This ring forms the mouth of a vacuum furnace's water-jacketed vessel. Measure from the door's seal plane and the vessel's axis.

- Behind it join the inner shell (bore 1,500 mm, wall 10) and the jacket (radius 774 to 786). Water touches its back.
- The door has a flat, upright face. An O-ring of 12 mm cord, 1,560 mean diameter, stays on your side.
- A locking ring hooks behind you, its rear lip 55.2 mm behind the seal. The lip's bore radius is 815, the channel's 852. Sixteen slots, 160 wide and 848 in radius, pass through it. Locked, one slot stands at 0°, level and away from the hinge; unlocked, at -11.25°, which is below level. The ring goes on from the front and must not come off within that travel.
- Gas at 1.2 bar pulls with 229 kN.
- An M12x1 sensor, range 4 mm, detects the closed door opposite the hinge.

We build 20 a year.

The locking ring settles most of this part. Sixteen teeth, 136 mm wide and reaching radius 842, pass its 160 mm slots with 12 mm to spare on each side. I centre one tooth at -15°, so teeth and slots line up 3.75° beyond the ring's unlocked position, never within its travel.

The flange is 55 mm thick, which leaves 0.2 mm before the ring's lip. The pull acts about 73 mm outside the inner shell's wall: 229 kN × 73 mm / 2π = 2.7 kN m. In the 53 × 55 mm section between teeth, less the seal groove, that gives about 120 MPa even without help from the shells. P355 bears this and welds well.

The seal groove is a dovetail, because a plain groove in an upright face would let the O-ring drop out. It is 9.6 mm deep and squeezes the cord by a fifth.

The sensor's hole goes through a tooth at 7.5°, outside the seal. Only its rear 20 mm are threaded.

A rolled ring is turned, then the teeth are milled, with 3 mm left on the front and on the teeth's backs. These faces and the seal groove are finished once both shells are welded on, because the welds can pull the flange out of flat by more than the 0.2 mm at the ring's lip.

The part in CadQuery (millimetres):

```python
"""Shell flange: its back lies on z = 0, the door's seal plane on z = 55; x points away from the hinge, y up."""

from math import cos, radians, sin, sqrt, tan
import cadquery as cq

DOVETAIL_DEPTH, DOVETAIL = 0.8, (0.85, 60)  # O-ring grooves, in cord diameters; a dovetail's mouth and flank angle
BORE_R = 750
FLANGE_THICK, TEETH, TOOTH_WIDTH, TOOTH_ROOT_R, TOOTH_TIP_R, TOOTH_FILLET = 55, 16, 136, 808, 842, 10
RING_OFF_TURN = 15  # the ring passes the shell's teeth only beyond its working travel
DOOR_SEAL = (1548, 12)
SENSOR_D = 12
DOOR_SENSOR_R = 803
DOOR_SENSOR_THREAD = 20
DOOR_SENSOR_ROOM = 13


def polar(r, angle):
    return r * cos(radians(angle)), r * sin(radians(angle))


def groove(seal, z):
    """The groove for an O-ring (bore, cord) in a face that looks along +z: the ring is kept in by a dovetail."""
    d, cord = seal
    mouth = DOVETAIL[0] * cord / 2
    depth = DOVETAIL_DEPTH * cord
    floor = mouth + depth / tan(radians(DOVETAIL[1]))
    middle = (d + cord) / 2
    return (
        cq.Workplane("XZ")
        .polyline([
            (middle - mouth, z),
            (middle - floor, z - depth),
            (middle + floor, z - depth),
            (middle + mouth, z),
        ])
        .close()
        .revolve(360, (0, 0, 0), (0, 1, 0))
    )


def tooth_gap():
    """The room between two neighbouring teeth, centred on +x."""
    half_pitch = radians(180 / TEETH)

    def flank(r):
        return (
            r * cos(half_pitch) + TOOTH_WIDTH / 2 * sin(half_pitch),
            r * sin(half_pitch) - TOOTH_WIDTH / 2 * cos(half_pitch),
        )

    root, beyond = sqrt(TOOTH_ROOT_R ** 2 - (TOOTH_WIDTH / 2) ** 2), TOOTH_TIP_R + 40
    (xr, yr), (xb, yb) = flank(root), flank(beyond)
    return (
        cq.Workplane("XY")
        .polyline([(xb, -yb), (xr, -yr), (xr, yr), (xb, yb)])
        .close()
        .extrude(FLANGE_THICK)
        .edges("|Z")
        .edges("<X")
        .fillet(TOOTH_FILLET)
    )


def toothed_flange(start):
    flange = cq.Workplane("XY").circle(TOOTH_TIP_R).circle(BORE_R).extrude(FLANGE_THICK)
    gap = tooth_gap()
    for k in range(TEETH):
        flange = flange.cut(gap.rotate((0, 0, 0), (0, 0, 1), start + (k + 0.5) * 360 / TEETH))
    return flange


DOOR_SENSOR = polar(DOOR_SENSOR_R, 360 / TEETH - RING_OFF_TURN)


def make_shell_flange():
    sensor_hole = (
        cq.Workplane("XY")
        .center(*DOOR_SENSOR)
        .circle(SENSOR_D / 2)
        .extrude(DOOR_SENSOR_THREAD)
    )
    sensor_room = (
        cq.Workplane("XY", origin=(0, 0, DOOR_SENSOR_THREAD))
        .center(*DOOR_SENSOR)
        .circle(DOOR_SENSOR_ROOM / 2)
        .extrude(FLANGE_THICK - DOOR_SENSOR_THREAD)
    )
    return (
        toothed_flange(-RING_OFF_TURN)
        .cut(groove(DOOR_SEAL, FLANGE_THICK))
        .cut(sensor_hole)
        .cut(sensor_room)
    )


result = make_shell_flange()
```
